- Holds a brittle ring magnet together on a shaft at 27,000 rpm. 500 a year.
- The magnet is 41.09 mm outside, 32.01 mm inside and 30 mm long. Spin alone would put 26 MPa of tension at its bore; it must stay in compression.
- Flat spacers, 44 mm across, stand against both ends.
- A motor core of 46 mm bore surrounds it. The shaft may move 0.15 mm sideways when it lands; keep at least 0.5 mm free.
- The motor's field passes through the sleeve, which must neither shunt it nor heat up much.
- Up to 120 °C, with traces of dry chlorine whenever the nitrogen purge stops.

The field rules out magnetic steel, and the squeeze calls for strength in a thin wall. Titanium grade 5 would suit both, but dry chlorine eats titanium and can set it alight even at room temperature, and a thinned sleeve lets the magnet burst. So the sleeve is of age-hardened nickel alloy 718, which is non-magnetic and withstands dry chlorine at 120 °C. Its high electrical resistance keeps eddy currents low. It is turned from tube that is already hardened, as hardening shrinks the bore.

The bore is 41.03 mm, so the sleeve grips with 0.06 mm on the diameter. Even if the magnet did not give at all, the wall would carry 200,000 × 0.06 / 41 = 293 MPa; its own spin adds 30 MPa. The alloy yields above 1,000. The magnet feels about 14 MPa on its outside and some 70 MPa of compression at its bore, well over the 26 MPa that spin takes away. At 120 °C the sleeve outgrows the magnet by up to 0.02 mm, which still leaves some 47 MPa of compression at the magnet's bore.

A wall of 1.485 mm brings the outside to 44 mm, flush with the spacers, and leaves 1 mm to the motor core.

The price of the tight fit is heat: the sleeve must be at least 115 K warmer than the magnet before it slips on.

The part in FreeCAD (millimetres):

```python
"""Magnet sleeve, of age-hardened nickel alloy 718."""

import FreeCAD as App
import Part
from FreeCAD import Vector

TARGET_R = 22
MOTOR_H = 30
MAGNET_R = 20.515  # the sleeve's bore; the magnet itself is 0.03 larger


def ring(inner, outer, height, edge=0.5):
    tube = Part.makeCylinder(outer, height).cut(Part.makeCylinder(inner, height))
    rims = [e for e in tube.Edges if isinstance(e.Curve, Part.Circle)]
    return tube.makeChamfer(edge, rims)


result = ring(MAGNET_R, TARGET_R, MOTOR_H, 0.3)
Part.show(result)
```
